- A controller computer is repaired on a trolley with no place for a loose cover. Its lid must stay attached, lift with 15 N at most and stay open by itself.
- Datum: centre of the case's underside; x forward, y to far side, z up (mm).
- Pivots: 6 mm shoulders, 1.5 long, outward from x ±199, at y −78, z 138.5. M3 closing screws: y 77, same height.
- Side walls: outer faces y ±84, tops z 144.
- End panels, x ±199 to ±200: tops z 131.5, but 132.5 at y 70–84, where the lid may rest.
- Contents reach z 175.3.
- Front: diskette drive, y ±50.8, top z 172.6, button out to x 200.5. A panel tongue, y ±49.8, rises below it to z 146.7.
- Rear: 1900 mm² air outlet.
- Tie angles with 12 mm legs join side and end inside both hinge corners.
- 40 °C; 150 a year.

Hinged along one long side, the lid needs no place on the trolley. It is 1 mm DC01 steel, laser cut, folded and powder coated, and weighs about 0.8 kg. The coat leaves bare patches under the heads of the closing screws, which earth the lid. Raising the far edge takes 8 N x 78 / 162 = 4 N.

The side skirts are 33 mm deep and end 1 mm above the walls. At 95 degrees the hinge-side skirt's edge meets the wall with the weight past the pivots, so the lid stays open. That edge bears 6.5 mm from the pivot line, with 8 x 39 / 6.5 = 48 N, which the tie angles lead into the ends.

The ends are 45.5 mm deep to reach the pivots. Their hinge corners have a 6 mm radius centred on the pivot. Square corners would swing at 8.5 mm and hit the panel, 7 mm below.

The front notch, 102.6 mm wide, is open downward, so the lid lifts past the drive's button. Forty-two rear slots give 1950 mm².

The model, in FreeCAD:

```python
"""Lid. The origin is at the centre of its top face, 178 above the case's underside."""

import math

import FreeCAD as App
import Part
from FreeCAD import Vector

LENGTH, WIDTH, HEIGHT = 400, 168, 178
T, R = 1, 1  # sheet, inside radius of every bend
BEND = R + T
RELIEF = 1
SIDE_Y = WIDTH / 2
END_X = LENGTH / 2 - T  # where the end panels lie on the body
RIM_Z = 144
PANEL_H = 132.5
SKIRT_H, LID_PLAY, CORNER_GAP, PIVOT_R = 33, 0.3, 0.5, 6
LID_X = END_X + LID_PLAY + T
PIVOT_Y, PIVOT_Z = PIVOT_R - SIDE_Y, PANEL_H + PIVOT_R
LOCK_Y = SIDE_Y - 7  # line of the closing screws
SHOULDER_D = 6
SHOULDER_PLAY = 0.3
LID_SCREW_HOLE = 4
EXHAUST = (14, 3.5, (6, 17), (21, 2))
FRAME_T = 1.2
DRIVE_W = 101.6
DISKETTE_H = 25.4
BEZEL_PLAY = 0.5
FRAME_Z = RIM_Z + FRAME_T
X, Y, Z = Vector(1, 0, 0), Vector(0, 1, 0), Vector(0, 0, 1)
SIDES = (-1, 1)


def block(x0, x1, y0, y1, z0, z1):
    """A box between limits."""
    corner = Vector(min(x0, x1), min(y0, y1), min(z0, z1))
    return Part.makeBox(abs(x1 - x0), abs(y1 - y0), abs(z1 - z0), corner)


def slots(field, x, y, z):
    """A field of upright vent slots through the sheet at x, centred on y and z."""
    length, width, pitches, counts = field
    r, h = width / 2, (length - width) / 2
    profile = Part.Wire([
        Part.LineSegment(Vector(x, -r, -h), Vector(x, -r, h)).toShape(),
        Part.Arc(Vector(x, -r, h), Vector(x, 0, h + r), Vector(x, r, h)).toShape(),
        Part.LineSegment(Vector(x, r, h), Vector(x, r, -h)).toShape(),
        Part.Arc(Vector(x, r, -h), Vector(x, 0, -h - r), Vector(x, -r, -h)).toShape(),
    ])
    slot = Part.Face(profile).extrude(X * T)
    return [
        slot.translated(Vector(0,
                               y + (i - (counts[0] - 1) / 2) * pitches[0],
                               z + (j - (counts[1] - 1) / 2) * pitches[1]))
        for i in range(counts[0])
        for j in range(counts[1])
    ]


def flange(corner, toward, rise, length, height):
    """A square bend and its leg. The sheet runs toward the outer corner and turns to rise."""
    along = toward.cross(rise)
    start = corner - along * (length / 2)

    def at(u, v):
        return start + toward * u + rise * v

    c = math.sqrt(0.5)
    profile = Part.Wire([
        Part.Arc(at(-BEND, 0), at(-BEND + BEND * c, BEND - BEND * c), at(0, BEND)).toShape(),
        Part.LineSegment(at(0, BEND), at(0, height)).toShape(),
        Part.LineSegment(at(0, height), at(-T, height)).toShape(),
        Part.LineSegment(at(-T, height), at(-T, BEND)).toShape(),
        Part.Arc(at(-T, BEND), at(-BEND + R * c, BEND - R * c), at(-BEND, T)).toShape(),
        Part.LineSegment(at(-BEND, T), at(-BEND, 0)).toShape(),
    ])
    return Part.Face(profile).extrude(along * length)


top_x, top_y, depth = LID_X - BEND, SIDE_Y - BEND, HEIGHT - PANEL_H
pivot = (PIVOT_Y, PIVOT_Z - HEIGHT)

top = block(-top_x, top_x, -top_y + RELIEF / 2, top_y - RELIEF / 2, -T, 0)
parts = [block(-top_x + RELIEF / 2, top_x - RELIEF / 2, -top_y, top_y, -T, 0)]
for s in SIDES:
    parts.append(flange(Y * (s * SIDE_Y), Y * s, -Z, 2 * top_x - RELIEF, SKIRT_H))
    parts.append(flange(X * (s * LID_X), X * s, -Z, 2 * top_y - RELIEF, SKIRT_H))
    parts.append(block(T + CORNER_GAP - LID_X, LID_X - T - CORNER_GAP, s * SIDE_Y, s * (SIDE_Y - T), -SKIRT_H, -BEND - RELIEF / 2))

ends = (-LID_X, LID_X - T)
for x in ends:
    end = block(x, x + T, -SIDE_Y, SIDE_Y, -depth, -BEND - RELIEF / 2)
    corner = [e for e in end.Edges
              if abs(e.CenterOfMass.y + SIDE_Y) < 1e-4 and abs(e.CenterOfMass.z + depth) < 1e-4]
    end = end.makeFillet(PIVOT_R, corner)
    end = end.cut(Part.makeCylinder((SHOULDER_D + SHOULDER_PLAY) / 2, T, Vector(x, pivot[0], pivot[1]), X))
    end = end.cut(Part.makeCylinder(LID_SCREW_HOLE / 2, T, Vector(x, LOCK_Y, pivot[1]), X))
    parts.append(end)
lid = top.multiFuse(parts).removeSplitter()

# exhaust
lid = lid.cut(Part.makeCompound(slots(EXHAUST, ends[0], 0, -(depth + BEND) / 2)))

# open downward, so that the lid lifts past a loaded diskette drive's button
notch_top = FRAME_Z + BEND + DISKETTE_H + BEZEL_PLAY - HEIGHT
notch = block(ends[1], ends[1] + T, -DRIVE_W / 2 - BEZEL_PLAY, DRIVE_W / 2 + BEZEL_PLAY, -depth, notch_top)
corners = [e for e in notch.Edges
           if abs(e.CenterOfMass.z - notch_top) < 1e-4 and abs(e.CenterOfMass.y) > 1]
notch = notch.makeFillet(R, corners)
lid = lid.cut(notch).removeSplitter()

result = lid
Part.show(result)
```
